A cam lock closes the service door of a robot, and at present its cam would turn in empty space. Give it something to pull against, so that the door doesn't rattle as the robot drives.

Measure from the lock's axis towards the door's free edge. The door's window ends at 19 mm; beyond it is the inner face of a flat ABS wall, 3 mm thick. The cam is 35 mm long, 16 mm wide and 2 mm thick. It turns by 90 degrees to point over the wall, with its near face 11.3 mm from it. Nothing may show or be drilled from outside, as the wall is painted.

A hand may pull at the locked door with 50 N. We need 120 a year.

What is missing is an 11 mm step on the wall's inner side, with a way up for the cam. At 120 a year a small print does it without a tool. ABS, like the wall, lets it be bonded on with no screw.

The block is 16 mm wide and 44 mm long. It starts 2 mm beyond the window's edge, so the cam overlaps it by 14 mm. Its top is 11.1 mm high, which with a 0.1 mm glue line comes within 0.1 mm of the cam. Bonding it with the door locked takes out the rest.

The flat on top is 16 mm long, as wide as the cam. On both sides it falls by 3 mm over 14 mm, a slope of 12 degrees, so the cam rides up and doesn't strike an edge. Printed lying on its side, the block gets smooth ramps. A 50 N pull presses on it with only 0.2 MPa.

The part in CadQuery (millimetres):

```python
"""Lock keeper. Its origin is the middle of the bonded face, 29 mm from the lock's axis: x points towards the door's free edge, z from the wall to the cam."""

import cadquery as cq

LIGHT = 1.9
WALL = 3
LOCK_L = 16
KEEPER_W = 16
KEEPER_L = 44
KEEPER_FLAT = 16
KEEPER_RAMP = 3

high = LOCK_L - LIGHT - WALL
keeper = (
    cq.Workplane("YZ")
    .polyline([
        (-KEEPER_L / 2, 0),
        (KEEPER_L / 2, 0),
        (KEEPER_L / 2, high - KEEPER_RAMP),
        (KEEPER_FLAT / 2, high),
        (-KEEPER_FLAT / 2, high),
        (-KEEPER_L / 2, high - KEEPER_RAMP),
    ])
    .close()
    .extrude(KEEPER_W / 2, both=True)
)

result = keeper
```
